Drives one climbing belt of a pruning head and passes half the torque on to a gearbox. Distances run from the pulley's inner face outward.
- Belt: T10, 90 mm wide, with a tracking rib 13 mm wide and 6 mm high in the middle. At 920 rpm it must run at 4 m/s.
- Gearbox shaft, from inside: 24.02 mm across, 8 x 7 x 32 mm key, ending at 41 mm. An M10 screw in its end holds the pulley by a washer 28 mm across and 4 mm thick.
- Motor hub, from outside: steel, 40.05 mm across, 44 mm long, 8 x 7 x 40 mm key standing 3 mm proud. The screw is reached through it.
- Torque: 150 N m, 190 at peak, in both directions.
- Rails on either side leave 96 mm.
- Wet, with chips; 40 a year.

Four metres a second at 920 rpm is 260 mm a turn, so the pulley has 26 teeth. That size is sold as T10 bar. Sawing 90 mm off it saves cutting teeth for only 40 pieces a year.

A groove 14 mm wide takes the belt's rib. The bore has three steps. The shaft's 24 mm seat runs 41.5 mm in, 0.5 mm past the shaft's end, so the washer pulls on the pulley and not on the shaft. A 29 mm recess centres the washer. From there a 40 mm bore takes the hub, 0.05 mm tight.

The hub's key bears at 190 N m / (20 × 3 × 32 mm) = 99 MPa, which 7075 stands easily. Its keyway cannot run through, so it ends in an 8.5 mm cross hole where the broach's chips fall clear. That hole comes out inside the rib's groove and spoils no tooth.

Nine 9 mm holes lighten the body. The tenth place is left solid for the keyway.

CAD program (CadQuery, mm):

```python
"""Motor pulley. z runs outward from the middle of its width; the inner face is z = -45."""

import math
import cadquery as cq

BELT_W = 90
PULLEY_TEETH = 26
PULLEY_D = 80.9
TOOTH_H = 2.5
TOOTH_TIP, TOOTH_ROOT, TOOTH_PLAY = 3.5, 5.3, 0.7  # T10 to ISO 17396
GUIDE_GROOVE_W, GUIDE_GROOVE_DEEP = 14, 4.5  # below the tips of the belt's teeth
IDLER_D = PULLEY_D - 2 * TOOTH_H
PULLEY_HOLE_D, PULLEY_HOLE_R, PULLEY_HOLES = 9, 27.5, 10  # lighten the toothed pulleys
B6808 = (40, 44, 52, 7)
LEAD = 0.5  # lead-in chamfers
KEY_PLAY = 0.06
HUB_KEY = (8, 7, 40, 4)  # DIN 6885; its keyway lies on +x, in line with the gearbox shaft's
PULLEY_BORE = 24
END_SEAT_W, END_SEAT_D = -3.5, 29  # a screw, at 25 N m, holds the pulley by a washer on this seat
KEY_8 = (8, 7, 32, 4)
KEYWAY_8 = 3.3


def polar(r, angle):
    return r * math.cos(math.radians(angle)), r * math.sin(math.radians(angle))


def pulley_section():
    """T10 pulley stock; a groove lies on +y."""
    groove = []
    for width, r in ((TOOTH_ROOT + TOOTH_PLAY + 0.3, PULLEY_D / 2), (TOOTH_TIP + TOOTH_PLAY, IDLER_D / 2 - 0.2)):
        groove.append((r, math.degrees(width / PULLEY_D)))
    flanks = [(r, -a) for r, a in groove] + groove[::-1]
    return [polar(r, 90 + 360 * k / PULLEY_TEETH + a) for k in range(PULLEY_TEETH) for r, a in flanks]


def guide_groove(d):
    floor = min(d, IDLER_D) / 2 - GUIDE_GROOVE_DEEP
    return cq.Workplane("XY").circle(d).circle(floor).extrude(GUIDE_GROOVE_W / 2, both=True)


PULLEY_ROOM = BELT_W / 2 - END_SEAT_W - 1.5  # from the outer face down to the washer's recess
HUB_KEYWAY, CHIP_HOLE_D, CHIP_HOLE_W = B6808[0] / 2 + KEYWAY_8, 8.5, 2.5  # the keyway for the motor's hub ends in a cross hole


def pulley_holes():
    return [polar(PULLEY_HOLE_R, 360 * k / PULLEY_HOLES) for k in range(1, PULLEY_HOLES)]


pulley = (
    cq.Workplane("XY")
    .polyline(pulley_section())
    .close()
    .extrude(BELT_W / 2, both=True)
    .cut(guide_groove(PULLEY_D))
)
pulley = pulley.faces(">Z").workplane().cboreHole(PULLEY_BORE, END_SEAT_D, BELT_W / 2 - END_SEAT_W)
pulley = pulley.faces(">Z").workplane().cskHole(B6808[0], B6808[0] + 2 * LEAD, 90, depth=PULLEY_ROOM)
pulley = pulley.faces("<Z").edges("%CIRCLE").chamfer(LEAD)

keyway = cq.Workplane("XY").box(
    PULLEY_BORE / 2 + KEYWAY_8, KEY_8[0] + KEY_PLAY, BELT_W, centered=(False, True, True)
)
hub_keyway = cq.Workplane("XY", origin=(0, 0, CHIP_HOLE_W)).box(
    HUB_KEYWAY, HUB_KEY[0] + KEY_PLAY, BELT_W, centered=(False, True, False)
)
chip_hole = cq.Workplane("YZ", origin=(0, 0, CHIP_HOLE_W)).circle(CHIP_HOLE_D / 2).extrude(PULLEY_D)
pulley = pulley.cut(keyway).cut(hub_keyway).cut(chip_hole)

pulley = (
    pulley.faces(">Z")
    .workplane(origin=(0, 0, BELT_W / 2))
    .pushPoints(pulley_holes())
    .hole(PULLEY_HOLE_D)
)

result = pulley
```
